- Fills the gap between a formed ABS cover and the steel post that holds it, at a screw.
- Datum: the screw's axis, at the post's flat face.
- Post: 4 mm steel, M4 thread.
- Cover: 3 mm thick. Its inner face crosses the axis 8.5 mm from the post, slanted about 16.5° to the post's face.
- An 8 mm hole in the cover lies over the axis.
- Screw: M4 × 8, button head 7.6 mm wide. The head should end up below the cover's surface.
- The part stays on the cover when the cover comes off.
- Light load: the top of one cover.
- 4,000 pieces a year.

A screw pulled straight onto the slanted skin would bear on one edge and bend it. The block gives the head a square seat and the skin a full face to rest on.

I make it of ABS, like the cover, so the two bond well. It is sawn from 14 mm rod, with one cut at 16.5°, then counterbored and drilled. Such a simple piece needs no mould.

On the axis it is 8.3 mm high, which leaves 0.2 mm for adhesive. The 8 mm counterbore takes the head and leaves a ring 3 mm thick round it.

The web under the head is 3 mm. An 8 mm screw then reaches 5 mm past it, right through the post's 4 mm thread. Even on the low side the counterbore is about 4 mm deep, so the head stays beneath the cover. The cover can shift only 0.2 mm each way into line: there the 7.6 mm head meets the 8 mm counterbore, though the 5 mm screw hole would allow 0.5 mm.

The part in build123d (millimetres):

```python
"""Fascia block."""

import math
from build123d import *

def sin(angle):
    return math.sin(math.radians(angle))


def cos(angle):
    return math.cos(math.radians(angle))


UP = (Align.CENTER, Align.CENTER, Align.MIN)
CLEAR = {3: 3.4, 4: 4.5, 5: 5.5, 6: 6.6, 8: 9, 10: 11}  # ISO 273 medium
BLOCK_WEB = 3
FASCIA_HOLE = 8
FASCIA_BLOCK = (14, 8.3, 16.5)


def disc(d, z0, z1, mode=Mode.ADD):
    with Locations((0, 0, z0)):
        Cylinder(d / 2, z1 - z0, align=UP, mode=mode)


def screw_block(d, height, slope, hole, screw):
    """A bevelled boss that is glued behind a formed cover, under the hole for its screw. It is lowest on +x."""
    with BuildPart() as block:
        disc(d, 0, 2 * height)
        split(bisect_by=Plane((0, 0, height), z_dir=(-sin(slope), 0, -cos(slope))))
        disc(hole, BLOCK_WEB, 2 * height, Mode.SUBTRACT)
        Hole(CLEAR[screw] / 2 + 0.25)
    return block.part


result = screw_block(*FASCIA_BLOCK, FASCIA_HOLE, 4)
```
